A toy robot's ball-shaped helmet, 39 mm in outer radius, wears a raised ear on each side. The ear's axis passes through the helmet's centre and rises 12° from level. On that axis the helmet's seam has a slot 6.4 mm long and 2 mm wide. A 2.3 mm screw, driven from behind the head, can cross the slot's axis 32 mm from the centre. The ear is also the upper stop for a swinging arm, whose claw may be pushed up against it from the front with 20 N. The claw touches the ear about 18 mm ahead of the ear's axis and 9 mm below it, and the push passes 12 mm from that axis. It must not turn or come off, and should show no screw. Falls of 850 mm are expected. The yearly number is 200,000.

The fixing settles the shape. A tongue of 12 × 2 mm goes through the slot, which is to be enlarged for it, and the crossing screw passes through a 2.5 mm hole in it. The screw holds the ear down, the flat tongue stops it turning, and no screw shows on the ear.

The underside follows a sphere of 39.05 mm, so the ear lies close on the helmet. The claw's 20 N pushes it along that surface. As plain shear in the tongue this is only 20 / 24 = 0.8 MPa, but the push passes 12 mm from the ear's axis and twists the tongue with 20 × 12 = 240 N mm. A tongue of 6 × 1.6 mm, to suit the slot of 6.4 × 2 mm, would measure 6.2 × 1.8 mm there with its draft, so the twist would give 240 / (0.27 × 6.2 × 1.8²) = 44 MPa of shear, and ABS yields at about 25 MPa. The tongue of 12 × 2 mm measures 12.2 × 2.2 mm there, which brings the twist down to 240 / (0.29 × 12.2 × 2.2²) = 14 MPa. The helmet's designer is asked for a slot of 12.4 × 2.4 mm, and to set the screw's boss behind the tongue back by 0.2 mm. The dome is about 33 mm across and stands 3.7 mm above the helmet. A tab runs forward from it in two steps.

Moulded ABS suits the thin shell and its fine marks. The dome is hollowed to a 1.5 mm wall. The bars and crescents on its face are 0.5 mm deep, so 1 mm remains under them. The tongue's hole runs across the draw and needs a slide in the mould.

The part in CadQuery (millimetres):

```python
"""Ear, about the helmet's centre: z runs outward along the ear's axis, and -y forward."""

from math import asin, cos, radians, sin, tan
import cadquery as cq

RIB_DRAFT = 0.6
CLEAR_D = 2.5
HEAD_R = 39
EAR_TONGUE = (12, 2)  # it takes the twist when the claw pushes on the tab; the helmet's slot must be made 0.4 larger than this each way
EAR_SCREW = 32
EAR_R = 16.6
EAR_TOP = 42.7
EAR_TAB = [(10.5, 4.5), (13.5, 10), (19, 9)]  # forward, and half height
EAR_TIP = [(14, 8.8), (21.6, 8.4)]
EAR_POCKET = (12.6, 9.4)  # a crescent above and below the bars: its radius, and where its chord lies


def slope(angle):
    return tan(radians(angle))


def both_sides(half):
    """The closed outline of which half lies at +x."""
    return half + [(-x, y) for x, y in reversed(half) if x]


def tapered(corners, radius, root, tip, size):
    """A rounded outline at height root, shrinking about its own middle to size at tip."""
    ys = [y for _, y in corners]
    middle = (min(ys) + max(ys)) / 2
    wire = cq.Wire.makePolygon([cq.Vector(x, y - middle, 0) for x, y in corners], close=True)
    wire = wire.fillet2D(radius, wire.Vertices())
    ends = [wire.scale(by).moved(cq.Location((0, middle, z))) for z, by in ((root, 1), (tip, size))]
    return cq.Workplane(obj=cq.Solid.makeLoft(ends, True))


def rib(x, y, tip, root, draft=RIB_DRAFT):
    """A rib that measures x by y at its tip, thicker toward its root above."""
    more = (root - tip) * slope(draft)
    return (
        cq.Workplane(cq.Plane((0, 0, root), (1, 0, 0), (0, 0, -1)))
        .rect(x + 2 * more, y + 2 * more)
        .extrude(root - tip, taper=draft)
    )


def ball(r):
    """A ball with its poles on y and its seam at the back."""
    return cq.Workplane(cq.Plane((0, 0, 0), (0, 0, -1), (0, -1, 0))).sphere(r)


def ear_dome(less):
    r, top = EAR_R - less, EAR_TOP - less
    reach = r - 1.5
    crown = (reach**2 + 2.6**2) / (2 * 2.6)  # radius of the domed top
    turn = asin(reach / crown) / 2
    return (
        cq.Workplane("XZ")
        .moveTo(0, 32)
        .lineTo(0, top)
        .threePointArc((crown * sin(turn), top - crown * (1 - cos(turn))), (reach, top - 2.6))
        .lineTo(r + 0.8, 32)
        .close()
        .revolve(360, (0, 0), (0, 1))
        .faces("%CONE")
        .edges(">Z")
        .fillet(2.4 - less)
    )


def ear_tab(corners, r):
    """A step of the tab that runs forward from the ear, following the helmet."""
    return tapered(both_sides([(half, -ahead) for ahead, half in corners]), 1.6, 29, 44, 0.93).intersect(ball(r))


crescents = (
    cq.Workplane("XY", origin=(0, 0, 36))
    .circle(EAR_POCKET[0])
    .extrude(10)
    .cut(cq.Workplane("XY").box(2 * EAR_POCKET[1], 2 * EAR_R, 100))
    .edges("<Y or >Y")
    .fillet(1.1)
)
bars = (
    cq.Workplane("XY", origin=(0, 0, 36))
    .pushPoints([(-2.4, -5), (2.4, -5)])
    .slot2D(13, 1.3, 90)
    .pushPoints([(0, 4)])
    .slot2D(8, 1.3)
    .extrude(10)
)
relief = crescents.union(bars).cut(ear_dome(0.5))

ear = (
    ear_dome(0)
    .union(ear_tab(EAR_TAB, HEAD_R + 3.5))
    .union(ear_tab(EAR_TIP, HEAD_R + 1.7))
    .cut(ball(HEAD_R + 0.05))
    .cut(ear_dome(1.5))
    .union(rib(*EAR_TONGUE, EAR_SCREW - 3, EAR_TOP - 1.3))
    .cut(cq.Workplane("XZ", origin=(0, 0, EAR_SCREW)).circle(CLEAR_D / 2).extrude(2, both=True))
    .cut(relief)
)

result = ear
```
